Passing pallets and elbows knock the emergency stops on our truck's deck sideways. We want a small guard under each one: two a truck, 800 a year.

Datum is the panel's surface, on the button's axis. The button's thread goes through a 22.5 mm hole with a 3.3 mm key notch, 24.3 mm over hole and notch, pointing up the slope. A yellow collar, 56 mm across, lies on top of the guard and is clamped with it. The stack can spare 2 mm for the guard. Measured up from the guard's upper face, the button's 40 mm mushroom starts at 20.5 mm and ends at 34.5 mm.

A flat palm must still be able to strike the button, and fingers must get round it to twist it free. Knocks come mostly along the slope. Up the slope, the panel ends 43 mm from the axis.

The button clamps the guard, so no screws are needed: a strip of 1.5 mm DC01 lies under the collar, and its ends are bent up into two ears. That uses 1.5 of the 2 mm on offer.

The ears stand up the slope and down it, where the knocks come from, and leave both sides open for fingers. They are 66 mm apart outside and 63 inside, so the 56 mm collar drops in with 3.5 mm to spare at each ear, and the upper ear stays 10 mm inside the panel's edge.

Their height is 24 mm, which covers the stem but ends 12 mm below the button's top, so a palm meets the button first. The strip is 32 mm wide, with 8 mm corners on the ears. The key notch is cut here too and keeps the guard from turning. Laser-cut, bent twice, painted.

CAD program (build123d, mm):

```python
"""Stop guard."""

from functools import cache
from build123d import *

STOP_GUARD_T, STOP_GUARD_L, STOP_GUARD_W, STOP_GUARD_H = 1.5, 66, 32, 24
BUTTON_HOLE = 22.5  # IEC 60947-5-1 panel hole
KEY_NOTCH_W, KEY_NOTCH_OVER = 3.3, 24.3  # IEC 60947-5-1 key notch
Y = Vector(0, 1, 0)
Z = Vector(0, 0, 1)
CUT = Mode.SUBTRACT


def outline(points, plane=Plane.XY):
    """A closed sketch through the points; a third number rounds that corner."""
    area = sum(a[0] * b[1] - b[0] * a[1] for a, b in zip(points, [*points[1:], points[0]]))
    with BuildSketch(plane) as sketch:
        Polygon(*[p[:2] for p in (points if area > 0 else points[::-1])], align=None)
        for u, v, radius in (p for p in points if len(p) > 2 and p[2]):
            fillet(sketch.vertices().sort_by_distance((u, v, 0))[0], radius)
    return sketch.sketch


def rectangle(u0, u1, v0, v1, radius=0):
    return [(u0, v0, radius), (u1, v0, radius), (u1, v1, radius), (u0, v1, radius)]


def across_u(half):
    return [*half, *[(-u, v, *r) for u, v, *r in half[::-1]]]


def parallel(points, distance):
    """The line that runs at a distance to the left of the points."""
    ways = [(Vector(*b[:2]) - Vector(*a[:2])).normalized() for a, b in zip(points, points[1:])]
    lefts = [Z.cross(w) for w in (ways[0], *ways, ways[-1])]
    moved = [Vector(*p[:2]) + (a + b) * (distance / (1 + a.dot(b))) for p, a, b in zip(points, lefts, lefts[1:])]
    return [(p.X, p.Y) for p in moved]


def strip(points, thickness, radius, plane=Plane.XY):
    """The section of a sheet that lies to the left of the points and is bent with that inner radius at each."""
    turns = [0, *[(b[0] - a[0]) * (c[1] - b[1]) - (b[1] - a[1]) * (c[0] - b[0]) for a, b, c in zip(points, points[1:], points[2:])], 0]
    near = [(*p, t and radius + thickness * (t > 0)) for p, t in zip(points, turns)]
    far = [(*p, t and radius + thickness * (t < 0)) for p, t in zip(parallel(points, thickness), turns)]
    return outline(near + far[::-1], plane)


def prism(points, thickness, plane=Plane.XY, mode=Mode.ADD):
    extrude(outline(points, plane), thickness, dir=plane.z_dir, mode=mode)


def slab(x0, x1, y0, y1, z0, z1, radius=0, mode=Mode.ADD):
    prism(rectangle(x0, x1, y0, y1, radius), z1 - z0, Plane.XY.offset(z0), mode)


def rod(at, along, d, length, mode=Mode.ADD):
    with Locations(Plane(at, z_dir=along)):
        Cylinder(d / 2, length, align=(Align.CENTER, Align.CENTER, Align.MIN), mode=mode)


def keyed_hole(u, y, thickness):
    rod((u, y, 0), Z, BUTTON_HOLE, thickness, CUT)
    slab(u, u + KEY_NOTCH_OVER - BUTTON_HOLE / 2, y - KEY_NOTCH_W / 2, y + KEY_NOTCH_W / 2, 0, thickness, mode=CUT)


@cache
def make_stop_guard():
    half, wide = STOP_GUARD_L / 2, STOP_GUARD_W / 2
    with BuildPart() as part:
        extrude(strip([(-half, STOP_GUARD_H), (-half, 0), (half, 0), (half, STOP_GUARD_H)], STOP_GUARD_T, STOP_GUARD_T, Plane.XZ.offset(-wide)), STOP_GUARD_W, dir=-Y)
        prism(across_u([(wide, 0), (wide, STOP_GUARD_H, 8)]), STOP_GUARD_L, Plane.YZ.offset(-half), Mode.INTERSECT)
        keyed_hole(0, 0, STOP_GUARD_T)
    return part.part


result = make_stop_guard()
```
